Where the cable leaves the head of a bike lock it gets bent every day, and this piece has to ease that bend and keep rain out of the joint. Measured outward from the end of the head's 13.8 mm leg, it covers a 12 mm seat, 3.2 mm long, with a groove 0.5 mm deep and 2 mm wide round it, then a zinc socket 10.8 mm across that narrows to 10.5 mm and ends at 8.7 mm, and then the cable's 8 mm vinyl jacket. It carries none of the lock's pull, may be up to 28 mm long and 16 mm across, stays outdoors in the sun, and is needed 300,000 times a year.

It must bend with the cable and close on three different diameters, so it is soft PVC like the jacket, moulded straight on the head's leg and the cable. That takes up the steps between them and leaves no gap to seal.

The material fills the seat's groove, which keeps the sleeve from creeping off the leg. At its root the sleeve is 14.5 mm across and covers the edge of the leg.

It is 24 mm long, so about 15 mm of it lies on the cable beyond the rigid socket, where the bend has to be spread. The outside tapers in a long curve to 12.5 mm, so the sleeve gets more flexible toward its end. There it still has 2.25 mm of wall round the jacket, with a rounded edge.

The model, in CadQuery:

```python
"""Elbow sleeve. A soft bend relief, moulded on the crimped socket and fused to the cable's jacket."""

import cadquery as cq

CABLE_D = 8
FERRULE_L = 12.5
CRIMPS = (8.9, 11.2)  # where the socket is crimped, from its floor
SOCKET_D, CRIMPED_D, CRIMP_FROM = 10.8, 10.5, 7.5
BEAD, BEAD_W = 0.5, 2  # bead inside the sleeve, which fills the seat's groove: height, width
LEG_L = 14.5
LEG_FLOOR, SEAT_D, SEAT_L = 10.7, 12, 3.2
SLEEVE_D, SLEEVE_END_D, SLEEVE_L = 14.5, 12.5, 24
SLEEVE_BAND, SLEEVE_WAIST, SLEEVE_BLEND = 5, 13, 75
COVER_EDGE = 0.7


def bead(r, z):
    """Points of a bead, or of its groove, on a seat of radius r: a long ramp, a land, and a face at 45 degrees."""
    end = z + BEAD_W / 2
    return [(r, end - BEAD_W), (r - BEAD, z), (r - BEAD, end - BEAD), (r, end)]


def sleeve_seat():
    """The grooved end of the elbow's leg, on which the sleeve is moulded."""
    r = SEAT_D / 2
    return [(r, 0), *bead(r, SEAT_L / 2), (r, SEAT_L), (SOCKET_D / 2, SEAT_L + 0.4)]


def socket(z):
    """The crimped cable socket, with its origin at height z."""
    return [
        (SOCKET_D / 2, z + CRIMP_FROM),
        (CRIMPED_D / 2, z + CRIMPS[0]),
        (CRIMPED_D / 2, z + FERRULE_L),
    ]


waist = (SLEEVE_END_D / 2 + 0.2, SLEEVE_WAIST)
edge = (SLEEVE_END_D / 2, SLEEVE_L)
socket_z = LEG_FLOOR - LEG_L

inside = [
    *sleeve_seat(),
    *socket(socket_z),
    (CABLE_D / 2, socket_z + FERRULE_L),
    (CABLE_D / 2, SLEEVE_L),
]
outside = [edge, waist, (SLEEVE_D / 2 - 0.1, SLEEVE_BAND), (SLEEVE_D / 2, 0)]

section = (
    cq.Sketch()
    .polygon([*inside, *outside, inside[0]])
    .vertices(cq.selectors.NearestToPointSelector((*waist, 0)))
    .fillet(SLEEVE_BLEND)
    .reset()
    .vertices(cq.selectors.NearestToPointSelector((*edge, 0)))
    .fillet(COVER_EDGE)
    .reset()
)

result = cq.Workplane("XZ").placeSketch(section).revolve(360, (0, 0, 0), (0, 1, 0))
```
